- Finishes the tail of a pool cleaner's painted shell, and keeps the rear edge of a removable top panel from lifting.
- Datum: two screw seats in the shell, 88 mm either side of the middle. Each lies at the bottom of an 8 mm socket; 3.5 mm screws come from below through 2.5 mm of shell.
- The shell's surface is about 10 mm above the seats 24 mm ahead of them and 7 mm above at the seats. It then rounds down to the tail, some 23 mm behind.
- The panel is flush with the shell and ends 19.5 mm ahead of the seats. It is slid in from the front, tilted.
- The shelf bay leaves 70 mm above the seats.
- Sun and pool water. Colour must match the shell.
- 30,000 a year.

Holding the panel takes only an overhang, so the spoiler starts 24 mm ahead of its screws. Its front face leans back toward its foot, which leaves 3.8 mm of overlap on the panel's end. Its underside follows the shell's surface with a gap of 0.15 mm: close enough to hold the panel, open enough to slide it in.

It is a hollow ASA moulding, painted like the shell. ASA keeps its strength in the sun, and 30,000 a year pay for the mould. The body is 254 mm wide at its front edge and 48 mm long. Its top stands 17 mm above the seats and is crowned across to a 3 m radius, with 2.5 mm of wall under it.

Two bosses reach down into the shell's sockets, so they locate the piece as well as hold it, and no screw shows from above. A long, shallow recess under the trailing edge needs one slide; the side walls lean by 4° and draw freely.

The part in build123d (millimetres):

```python
"""Spoiler, drawn where it sits on the robot: x points to the tail, z up. The screw seats lie at x = 226, y = -88 and 88, z = 260."""

import math
from functools import cache
from build123d import *

DRAFT = 1  # degrees, on moulded walls where no other draft is given
FINE_DRAFT = 0.6  # on the screw bosses and their pilot holes
WALL = 2.5
WALL_R = WALL / 2
SIDES = (-1, 1)  # left, right
FLANK_LEVELS = (116, 160, 168, 176, 225)
SKIN_ROWS = [
    (-272, (177, 175, 174, 172, 169), (166, 246), (160, 256), (134, 259), (100, 262), (56, 264), 265),
    (-244, (180, 178, 177, 175, 172), (169, 256), (163, 272), (137, 277), (102, 281), (57, 283), 284),
    (-214, (182, 180, 179, 176, 173), (171, 262), (166, 282), (139, 288), (104, 291), (58, 293), 293),
    (-170, (183, 181, 180, 176, 173), (171, 264), (167, 286), (140, 292), (104, 295), (58, 297), 297),
    (-110, (184, 182, 181, 176, 173), (171, 265), (167, 288), (140, 295), (104, 297), (58, 298), 298),
    (-55, (185, 183, 182, 175, 172), (170, 265), (166, 288), (140, 294), (104, 296), (58, 296), 297),
    (-18, (186, 184, 183, 175, 171), (168, 264), (163, 286), (138, 291), (104, 292), (58, 293), 294),
    (10, (191, 189, 188, 183, 178), (174, 260), (163, 281), (138, 288), (104, 288), (58, 289), 290),
    (40, (199, 197, 196, 195, 192), (185, 253), (168, 277), (136, 289), (104, 285), (58, 285), 286),
    (95, (199, 197, 196, 195, 193), (189, 252), (170, 277), (132, 295), (98, 281), (58, 280), 281),
    (155, (199, 197, 196, 195, 193), (189, 249), (169, 273), (130, 290), (96, 276), (56, 275), 276),
    (196, (197, 195, 194, 193, 191), (186, 246), (165, 266), (128, 275), (94, 271), (55, 270), 271),
    (222, (190, 188, 187, 186, 184), (179, 245), (158, 261), (123, 268), (90, 268), (53, 268), 269),
    (239, (174, 172, 171, 170, 168), (164, 244), (146, 258), (114, 265), (84, 266), (49, 266), 267),
    (249, (146, 144, 143, 142, 140), (137, 243), (124, 255), (99, 262), (73, 263), (43, 263), 264),
    (252, (117, 116, 115, 114, 113), (111, 241), (102, 251), (82, 256), (60, 257), (36, 257), 257),
    (252.5, (101, 100, 99, 98, 97), (95, 238), (89, 246), (72, 250), (53, 251), (31, 251), 251),
]
TAIL_LEAN, TAIL_FROM, TAIL_TO = 1.5, 155, 222  # the tail leans forward by so many degrees; the lean fades in between these x


def slope(degrees):
    return math.tan(math.radians(degrees))


def both_sides(half):
    """A closed outline (x, y, corner radius) from the corners of its half at +y."""
    return [*half, *[(x, -y, r) for x, y, r in reversed(half) if y]]


def oblong(x0, x1, y0, y1, r=0):
    return [(x0, y0, r), (x1, y0, r), (x1, y1, r), (x0, y1, r)]


def figure(corners, grow=0.0):
    """The face inside corners (x, y, radius), grown outward all round."""
    points = [Vector(x, y) for x, y, _ in corners]
    hand = math.copysign(1, sum(a.cross(b).Z for a, b in zip(points, points[1:] + points[:1])))
    ends = []
    for k, (point, (_, _, r)) in enumerate(zip(points, corners)):
        come, go = (point - points[k - 1]).normalized(), (points[(k + 1) % len(points)] - point).normalized()
        turn = math.atan2(come.cross(go).Z, come.dot(go))
        outward = Vector(come.Y + go.Y, -come.X - go.X).normalized() * hand
        point = point + outward * (grow / math.cos(turn / 2))
        r = max(r + grow * hand * math.copysign(1, turn), 0.3) if r else 0
        reach = r * abs(math.tan(turn / 2))
        ends.append((point - come * reach, point + (go - come).normalized() * (r / math.cos(turn / 2) - r), point + go * reach, r, go))
    edges = []
    for (a, middle, b, r, go), following in zip(ends, ends[1:] + ends[:1]):
        assert (following[0] - b).dot(go) > 0, f"two corner radii run into each other at {b}"
        edges += [*([Edge.make_three_point_arc(a, middle, b)] if r else []), Edge.make_line(b, following[0])]
    face = Face(Wire(edges))
    return face if face.normal_at().Z > 0 else -face


def prism(corners, start, end, draft=DRAFT, grow=0.0, on=Plane.XY):
    """An outline drawn at the level start and extruded to end. It narrows on the way; a negative draft widens it."""
    if not draft:
        return Solid.extrude(on.offset(start) * figure(corners, grow), on.z_dir * (end - start))
    less = abs(end - start) * slope(draft)
    return Solid.make_loft([(on.offset(z) * figure(corners, g)).outer_wire() for z, g in ((start, grow), (end, grow - less))], ruled=True)


def peg(x, y, d, start, end, draft=DRAFT, on=Plane.XY):
    """A round boss, or the core pin of a hole: d at the level start, narrowing toward end."""
    base = Plane(on.from_local_coords((x, y, start)), on.x_dir, on.z_dir * math.copysign(1, end - start))
    length = abs(end - start)
    return Solid.make_cone(d / 2, d / 2 - length * slope(draft), length, base) if draft else Solid.make_cylinder(d / 2, length, base)


def inside_corners(builder, where=lambda at: True, hand=1):
    """The edges in which two faces meet in a sharp inside corner; where picks them by their middles."""
    beside, corners = {}, []
    for face in builder.faces():
        for edge in face.edges():
            beside.setdefault(edge, []).append(face)
    for edge, faces in beside.items():
        if len(faces) == 2 and where(at := edge @ 0.5) and hand * faces[0].normal_at(at).cross(faces[1].normal_at(at)).dot(edge % 0.5) < -0.3:
            corners.append(edge)
    return corners


def refined(row):
    """One step of cubic B-spline subdivision; both ends stay."""
    finer = [row[0]]
    for before, here, after in zip(row, row[1:], row[2:]):
        finer += [(before + here) / 2, (before + here * 6 + after) / 8]
    return [*finer, (row[-2] + row[-1]) / 2, row[-1]]


@cache
def skin(depth=0.0):
    """The solid body under the outer skin, or under a surface that lies so deep inside it."""
    net = []
    for x, widths, *rails, crown in SKIN_ROWS:
        lean = slope(TAIL_LEAN) * min(max((x - TAIL_FROM) / (TAIL_TO - TAIL_FROM), 0), 1)
        half = [*zip(widths, FLANK_LEVELS), *rails]
        net.append(refined([Vector(x - lean * (z - FLANK_LEVELS[0]), y, z) for y, z in [*half, (0, crown), *[(-y, z) for y, z in reversed(half)]]]))
    net = list(zip(*[refined(rail) for rail in zip(*net)]))
    count, tail = len(net[0]), Vector(1, 0, slope(TAIL_LEAN)).normalized()
    sections = []
    for i, row in enumerate(net):
        poles = []
        for k, point in enumerate(row):
            along = (net[min(i + 1, len(net) - 1)][k] - net[max(i - 1, 0)][k]).normalized()
            round_it = (row[min(k + 1, count - 1)] - point).normalized() if k == 0 else (point - row[k - 1]).normalized()
            if 0 < k < count - 1:
                round_it += (row[k + 1] - point).normalized()
            out = tail if i == len(net) - 1 else round_it.cross(along).normalized()
            poles.append(point - (Vector(0, out.Y, out.Z) if i == 0 else out) * depth)
        arch = Edge.make_bspline(poles, [0] * 3 + list(range(count - 2)) + [count - 3] * 3, 3)
        sections.append(Wire([arch, Edge.make_line(poles[-1], poles[0])]))
    return Solid.make_loft(sections)


def screw_boss(x, y, start, end, screw, on=Plane.XY):
    """A boss for a thread-forming screw, from its root at start to its free end."""
    return peg(x, y, 2 * screw + 0.4 + 2 * abs(end - start) * slope(FINE_DRAFT), start, end, FINE_DRAFT, on)


def pilot(x, y, mouth, floor, screw, on=Plane.XY):
    """The cored hole that a thread-forming screw cuts its thread in."""
    return peg(x, y, round(0.82 * screw, 1), mouth, floor, FINE_DRAFT, on)


def mirrored(points):
    """Each point (x, y) on the left and on the right."""
    return [(x, side * y) for x, y in points for side in SIDES]


MEDIUM = 3.5
AFT = Plane.YZ
TOP_REAR_X = 207
TOP_HIGH = 305
SPOILER_SCREWS, SPOILER_FOOT_Z = mirrored([(226, 88)]), 260
BOSS_DEPTH = 11.5
SPOILER_X = TOP_REAR_X - 5
SPOILER = both_sides([(SPOILER_X, 127, 3), (246, 118, 13), (252, 0, 1400)])
SPOILER_Z, SPOILER_CROWN_R, SPOILER_SLOT = 277, 3000, oblong(-100, 100, 265.5, 273, 3)


def spoiler_crown(depth):
    """The room under the spoiler's crowned top, or under a surface so deep below it."""
    return peg(0, SPOILER_Z - SPOILER_CROWN_R, 2 * (SPOILER_CROWN_R - depth), 170, 290, 0, AFT)


def spoiler_slot():
    """The long recess under the trailing edge."""
    return prism(SPOILER_SLOT, 236, 290, -2, on=AFT) - prism(SPOILER, TOP_HIGH - 25, 259, 4, grow=-1.4)


with BuildPart() as spoiler:
    add(prism(SPOILER, TOP_HIGH - 25, 259, 4) & spoiler_crown(0))
    add(prism([(x, y, max(r, 7)) for x, y, r in SPOILER], TOP_HIGH - 25, 250, -1, grow=-WALL - 2) & spoiler_crown(WALL), mode=Mode.SUBTRACT)
    fillet(inside_corners(spoiler), WALL_R)
    add([skin(-0.15), spoiler_slot()], mode=Mode.SUBTRACT)
    add([screw_boss(x, y, SPOILER_Z - 3, SPOILER_FOOT_Z, MEDIUM) for x, y in SPOILER_SCREWS])
    add([pilot(x, y, SPOILER_FOOT_Z, SPOILER_FOOT_Z + BOSS_DEPTH, MEDIUM) for x, y in SPOILER_SCREWS], mode=Mode.SUBTRACT)

result = spoiler.part
```
